A treatment couch turns on a round table let into the floor. The joint between its pit and the floor covering has to be covered.

Heights count from the finished floor, radii from the table's centre.

- Turntable: radius 600, top at 5; it turns 95° either way.
- Pit wall: steel, radius 605 to 611, top at 0. It carries this part.
- Floor covering: ends up to 30 mm outside the pit wall, with an uneven edge.
- The couch's foot sweeps over at height 15.
- Bed castors cross it with 1 kN each; no step may exceed 5.
- Dropped pens and tools should not fall into the pit.
- Mopped daily. 300 a year.

The cover has to be thin enough to roll over and stiff enough to bridge the rough joint. A flat ring of 3 mm mild steel does both. A castor of 1 kN midway over a 30 mm gap, spread over some 50 mm of ring, gives 7,500 / 75 = 100 MPa, well under the 235 of S235.

The inner radius is 603. That overhangs the pit wall by 2 and leaves a slot of only 3 beside the turntable. The outer radius is 660, so it reaches 49 beyond the wall: across the widest joint and 19 onto sound floor. The couch's foot passes 12 above it.

It is laser-cut in one piece, with no seam for castors to hit. Being of the same kind of steel as the pit wall, it is welded down and painted with it, so there are no screw heads to mop round.

CAD program (FreeCAD, mm):

```python
"""Floor ring."""

import FreeCAD as App
import Part
from FreeCAD import Vector

FLOOR_RING_RS = (603, 660)
FLOOR_RING_T = 3


def ring(inner_r, outer_r, z0, z1):
    base = Vector(0, 0, z0)
    outer = Part.makeCylinder(outer_r, z1 - z0, base)
    return outer.cut(Part.makeCylinder(inner_r, z1 - z0, base))


result = ring(*FLOOR_RING_RS, 0, FLOOR_RING_T)
Part.show(result)
```
